- A visible cover round the rear and sides of a robot's base, between its skirt and its top plate. It goes on from behind, under the fitted top plate; the skirt follows from behind.
- Datum: centreline, wheel axis (y rearward), floor; mm.
- Skirt: top at 174, half width 226, reaching y 271, corner radius 92, sides and end slightly bulged. A light bar, 230 x 9 x 9, lies on its rear edge, centred.
- Top plate: underside at 240.
- Deck: top at 208, with holes for screws from below at ±196/146 and ±88/236.
- Two arch legs pass down inside it, between y -86 and 6. Their front plane leans back 12 degrees, and the cover ends there.
- A wide-angle camera looks rearward, its 14 mm lens at height 218, reaching y 263.
- Wiped daily, knocked by chairs. 1,200 a year.

To pass the legs from behind, the cover must be a U, open toward the front. I mould it in ABS, 3 mm thick, from height 175 to 240. Its half width shrinks from 226 to 225 mm on the way up, which gives about 0.9 degrees of draft.

An inward flange along the top stiffens the U. It is left out forward of y 20, where the legs pass. Four bosses hang from it to the deck and take tapping screws from below, so no screw shows.

The light bar gets a notch 231 mm wide in the lower rim, which the core forms. The camera's window, 40 x 34 mm, faces rearward and needs a slide. The front ends are cut to the legs' 12 degree lean.

The part in CadQuery (millimetres):

```python
"""Band. The white band that carries the arch's line round the rear. It slides on from behind, under the top plate."""

import math
import cadquery as cq

WALL = 3
SEAM = 0.5  # gap between two covers
DRAFT = math.tan(math.radians(1))
ST42_PILOT = 3.4
SIDE_R, END_R = 3000, 1500  # sides and ends bulge on these radii
CLEARANCE = 34
REAR_SKIRT = [(CLEARANCE, 230, 282, 99), (76, 229, 281, 98), (174, 226, 271, 92)]
BAND = [(175, 226, 271, 92), (240, 225, 269, 91)]
RIM_BLEND = 2.5
BAND_MOUTH = (188, 220, 50)
BAND_FLANGE_Y = 20
REAR_EYE_W, REAR_EYE_H, REAR_EYE_Z = 40, 34, 210
LIGHT_W = 230
LIGHT_H = 9
BAND_BOSSES = [(s * x, y) for s in (-1, 1) for x, y in ((196, 146), (88, 236))]  # screwed from below
DECK_Z, DECK_T = 204, 4
DECK_TOP = DECK_Z + DECK_T
LEAN, ARCH_Y, ARCH_Z = 12, -42, 200
ARCH_HALF = 38
FAR = 1200


def block(x=(-FAR, FAR), y=(-FAR, FAR), z=(-FAR, FAR)):
    return cq.Workplane("XY", origin=(x[0], y[0], z[0])).box(x[1] - x[0], y[1] - y[0], z[1] - z[0], centered=False)


def pin(at, z0, z1, d, draft=DRAFT):
    """A round boss or core pin along z, d across at z0, that grows by its draft toward z1."""
    height = abs(z1 - z0)
    cone = cq.Solid.makeCone(
        d / 2, d / 2 + height * draft, height, cq.Vector(*at, z0), cq.Vector(0, 0, z1 - z0)
    )
    return cq.Workplane(obj=cone)


def plan(a, b, r, z):
    """The base's outline from above, at the height z: bulging sides and ends, joined by corner radii."""
    side, end = cq.Vector(a - SIDE_R, 0), cq.Vector(0, b - END_R)
    along, span = (end - side).normalized(), (end - side).Length
    reach = ((SIDE_R - r) ** 2 - (END_R - r) ** 2 + span ** 2) / (2 * span)
    centre = side + along * reach + cq.Vector(-along.y, along.x) * math.sqrt((SIDE_R - r) ** 2 - reach ** 2)
    u, v = (centre - side).normalized(), (centre - end).normalized()
    quarter = [centre + u * r, centre + (u + v).normalized() * r, centre + v * r]
    ring = []
    for sx, sy, crest in ((1, 1, (0, b)), (-1, 1, (-a, 0)), (-1, -1, (0, -b)), (1, -1, (a, 0))):
        ring += [(sx * p.x, sy * p.y) for p in quarter[::sx * sy]] + [crest]
    outline = cq.Workplane("XY", origin=(0, 0, z)).moveTo(*ring[0])
    for k in range(0, 16, 2):
        outline = outline.threePointArc(ring[k + 1], ring[(k + 2) % 16])
    return outline.close()


def hull(rows, t=0, below=0, above=0):
    """The body between two rows, t inside their outline, and run on below and above."""
    low, high = rows

    def level(z):
        part = (z - low[0]) / (high[0] - low[0])
        a, b, r = (n + (f - n) * part - t for n, f in zip(low[1:], high[1:]))
        return plan(a, b, r, z).val()

    return cq.Workplane(obj=cq.Solid.makeLoft([level(low[0] - below), level(high[0] + above)], True))


def ahead():
    """All that lies forward of the arch legs' front plane. The cover ends there."""
    return block(y=(-FAR, -ARCH_HALF)).rotate((0, 0, 0), (1, 0, 0), -LEAN).translate((0, ARCH_Y, ARCH_Z))


def open_sides(rows, span):
    """Takes a cover's top flange away over this span of y."""
    z, *outline = rows[-1]
    inside = plan(*(v - WALL - 0.3 for v in outline), z - WALL - 0.1).extrude(2 * WALL)
    return inside.intersect(block(y=span))


def light_notch():
    return block((-LIGHT_W / 2 - SEAM, LIGHT_W / 2 + SEAM), (240, 320), (BAND[0][0] - 5, REAR_SKIRT[-1][0] + LIGHT_H + SEAM))


def rear_eye_opening(reach):
    return (
        cq.Workplane("XZ", origin=(0, BAND[0][2] - 8, REAR_EYE_Z))
        .rect(REAR_EYE_W, REAR_EYE_H)
        .extrude(-reach)
        .edges("|Y")
        .fillet(3)
    )


top = BAND[-1][0]
band = (
    hull(BAND)
    .faces(">Z")
    .edges()
    .fillet(RIM_BLEND)
    .cut(hull(BAND, WALL, 1, -WALL))
    .cut(plan(*BAND_MOUTH, top).extrude(-2 * WALL))
    .cut(open_sides(BAND, (-FAR, BAND_FLANGE_Y)))  # the legs pass here
    .cut(ahead())
    .cut(light_notch())
    .cut(rear_eye_opening(12))
)
for p in BAND_BOSSES:
    band = band.union(pin(p, DECK_TOP, top - WALL, 8))
for p in BAND_BOSSES:
    band = band.cut(pin(p, top - WALL, DECK_TOP, ST42_PILOT - 0.3, DRAFT / 2))

result = band
```
